- Props a horizontal shelf that stands out from an upright plate. The same piece serves two places: two under a gearbox shelf and one under a motor bed.
- Datum: the inside corner between the upright and the shelf's underside. A weld bead runs along that corner.
- The gearbox shelf reaches 210 mm out and the motor bed 205 mm. Both machines are centred 125 to 135 mm out.
- Below the motor bed the upright plate ends after 65 mm.
- Worst load on one piece: about 1,100 N downwards, 135 mm out. Most of it is the gearbox's reaction to 80 Nm, taken by two pieces 105 mm apart; the rest is belt pull and weight.
- Enclosed, oily, with steady vibration.
- Three per machine, 90 a year.

One shape has to suit both places, so the tighter one rules: 62 mm deep, within the 65 mm of plate under the motor bed. It reaches 170 mm out, past the centre of either machine.

It is laser-cut from 10 mm S235, which welds well to both neighbours. The lower edge tapers from 62 mm at the root to 10 mm at the tip, as the bending does. The inside corner is cut off by 8 × 8 mm to clear the weld bead, so the piece seats on both faces.

That leaves 54 mm at the root. Taking the load alone, without help from the shelf, it sees 1,100 × 135 = 149 Nm on 4,860 mm³, or 31 MPa.

The part in FreeCAD (millimetres):

```python
"""Stand gusset."""

import FreeCAD as App
import Part
from FreeCAD import Vector

STAND_T = 10


def make_stand_gusset():
    corners = [(0, -8), (8, 0), (170, 0), (170, -10), (12, -62), (0, -62)]
    points = [Vector(x, y, 0) for x, y in corners]
    face = Part.Face(Part.makePolygon(points + points[:1]))
    return face.extrude(Vector(0, 0, STAND_T))


result = make_stand_gusset()
Part.show(result)
```
